- Carries a servo motor's rotor, drives the machine and turns the encoder. 22 N m peak, 2,500 rpm.
- z counts from the motor's mounting face, rearward positive.
- Machine: 22 h6 from z = -57 to -7, key 6 x 6 x 40 centred at z = -34.5, M6 x 20 in the end. 900 N across at the key, 300 N along either way.
- Lip seal for 25 mm, z = -5 to 2.
- Front bearing: bore 25, inner ring 33.6 outside, z = 3.5 to 18.5. It locates the shaft both ways.
- Rotor core: bore 30.00, z = 32 to 106, slid on from the rear.
- Rear bearing: bore 20, z = 126 to 140, its outer ring free to slide in the end shield.
- Encoder hub: bore 8, 15 deep, front face at z = 151.5, centred within 0.02 and drawn on by a central M3 screw.
- 10,000 a year.

Every neighbour wants its own diameter, stepping down from a collar to both ends, so the shaft is turned from C45 bar. The seal track is hardened and the seats are ground. The seal is pushed on over the step up to the track at z = -7. A lead-in of only 0.5 mm at 45° would go down to just 24 mm, and its edge could cut the seal's lip; a 25 mm seal needs one about 1.25 mm high, at 30° or less. So this one is 1.3 mm high and 2.5 mm long, about 27°, down to 22.4 mm. It ends at z = -4.5, well ahead of the lip, which runs near z = 0.

The load at the key bends it most under the front bearing: 900 N × 45.5 mm = 41 N m, only 27 MPa at 25 mm. The clip groove just ahead sees 26 MPa, and a few times that at its corners; C45 is still ample.

A 33 mm collar stops the bearing from behind; it stays inside the 33.6 mm inner ring and can't rub the seal. A groove at z = 2.2 to 3.5 takes a circlip in front. Together they pass thrust both ways.

The collar's other face stops the rotor core. The seat there is 30.05 mm, a 0.05 mm shrink fit that carries the torque without a second key.

The encoder stub is 8 h6 and 13 mm long, 2 mm less than the hub's bore, so the hub pulls up square against the 14 mm shoulder. Both ends have centres for turning and grinding.

The model, in FreeCAD:

```python
"""Shaft."""

import math

import FreeCAD as App
import Part
from FreeCAD import Vector

FRONT_BEARING, REAR_BEARING = (25, 52, 15, 33.6), (20, 47, 14, 28.6)  # 6205, 6204: bore, outside, width, inner ring
FRONT_BEARING_Z = 3.5
SHAFT_CLIP_D = 23.9
SHAFT_CLIP_W = 1.3
LEAD_IN = 0.5
SEAL_LEAD_IN = 1.3, 2.5  # height and length; the seal's lip is pushed on over it
REAR_BEARING_Z = 126
SHAFT_D, SHAFT_OUT, SHAFT_STEP = 21.99, 57, 7  # 22 h6
END_TAP, END_TAP_L, END_SINK_D = 6, 20, 8.5
KEY_W = 6
KEY_L = 40
KEY_DEPTH = 3.5
KEY_FROM_END = 2.5
KEYWAY_W = 5.97  # 6 P9
SEAT_FIT, COLLAR_D, NECK_D, TAIL_D = 0.01, 33, 26, 14  # k5 bearing seats
CORE_SEAT_D = 30.05
STUB_D, STUB_L, STUB_TAP_L, STUB_SINK_D = 8, 13, 8, 4.2  # 8 h6 centres the encoder's hub
STACK_L, STACK_Z = 74, 32
ENCODER_Z = 151.5
PITCH = {3: 0.5, 4: 0.7, 5: 0.8, 6: 1}


def turned(points):
    """A solid of revolution about z from (radius, z) corners."""
    corners = [Vector(r, 0, z) for r, z in points]
    face = Part.Face(Part.makePolygon(corners + corners[:1]))
    return face.revolve(Vector(0, 0, 0), Vector(0, 0, 1), 360)


def tap_drill_depth(d, depth):
    return depth + 3 * PITCH[d]


def tapped(z, way, d, depth):
    """A blind metric thread, with the tap drill's run-out and point under it."""
    core, deep = (d - PITCH[d]) / 2, tap_drill_depth(d, depth)
    points = [(0, 0), (d / 2, 0), (d / 2, depth), (core, depth), (core, deep), (0, deep + 0.6 * core)]
    return turned([(r, z + way * h) for r, h in points])


BORE_CLIP_Z = FRONT_BEARING_Z + FRONT_BEARING[2]
SHAFT_STEPS = ((SHAFT_D, -SHAFT_STEP), (FRONT_BEARING[0] + SEAT_FIT, BORE_CLIP_Z), (COLLAR_D, STACK_Z), (CORE_SEAT_D, STACK_Z + STACK_L + 2),
               (NECK_D, REAR_BEARING_Z), (REAR_BEARING[0] + SEAT_FIT, REAR_BEARING_Z + REAR_BEARING[2] + 1), (TAIL_D, ENCODER_Z), (STUB_D, ENCODER_Z + STUB_L))
SHAFT_END = SHAFT_STEPS[-1][1]
KEY_Z = KEY_FROM_END + KEY_L / 2 - SHAFT_OUT


def shaft_contour():
    """(radius, z) from the output end to the encoder end, with a lead-in on every outer corner."""
    points, start, before = [], -SHAFT_OUT, 0
    for k, (d, end) in enumerate(SHAFT_STEPS):
        after = SHAFT_STEPS[k + 1][0] if k + 1 < len(SHAFT_STEPS) else 0
        high, long = SEAL_LEAD_IN if start == -SHAFT_STEP else (LEAD_IN, LEAD_IN)
        points += [(d / 2 - high, start), (d / 2, start + long)] if d > before else [(d / 2, start)]
        points += [(d / 2, end - LEAD_IN), (d / 2 - LEAD_IN, end)] if d > after else [(d / 2, end)]
        start, before = end, d
    return points


def keyway():
    """A round-ended slot along z, from the keyway's floor outwards."""
    floor, r = SHAFT_D / 2 - KEY_DEPTH, KEYWAY_W / 2
    low, high = KEY_Z - KEY_L / 2, KEY_Z + KEY_L / 2
    a, b = Vector(-r, floor, low + r), Vector(-r, floor, high - r)
    c, d = Vector(r, floor, high - r), Vector(r, floor, low + r)
    wire = Part.Wire([
        Part.LineSegment(a, b).toShape(),
        Part.Arc(b, Vector(0, floor, high), c).toShape(),
        Part.LineSegment(c, d).toShape(),
        Part.Arc(d, Vector(0, floor, low), a).toShape(),
    ])
    return Part.Face(wire).extrude(Vector(0, KEY_W, 0))


shaft = turned([(0, -SHAFT_OUT), *shaft_contour(), (0, SHAFT_END)])
shaft = shaft.cut(turned([(SHAFT_CLIP_D / 2, FRONT_BEARING_Z), (COLLAR_D, FRONT_BEARING_Z), (COLLAR_D, FRONT_BEARING_Z - SHAFT_CLIP_W),
                          (SHAFT_CLIP_D / 2, FRONT_BEARING_Z - SHAFT_CLIP_W)]))
shaft = shaft.cut(tapped(-SHAFT_OUT, 1, END_TAP, END_TAP_L))
shaft = shaft.cut(tapped(SHAFT_END, -1, 3, STUB_TAP_L))
for d, z, way in ((END_SINK_D, -SHAFT_OUT, 1), (STUB_SINK_D, SHAFT_END, -1)):  # 60 degree centres, DIN 332
    shaft = shaft.cut(turned([(0, z), (d / 2, z), (0, z + way * d / 2 / math.tan(math.radians(30)))]))
shaft = shaft.cut(keyway())

result = shaft
Part.show(result)
```
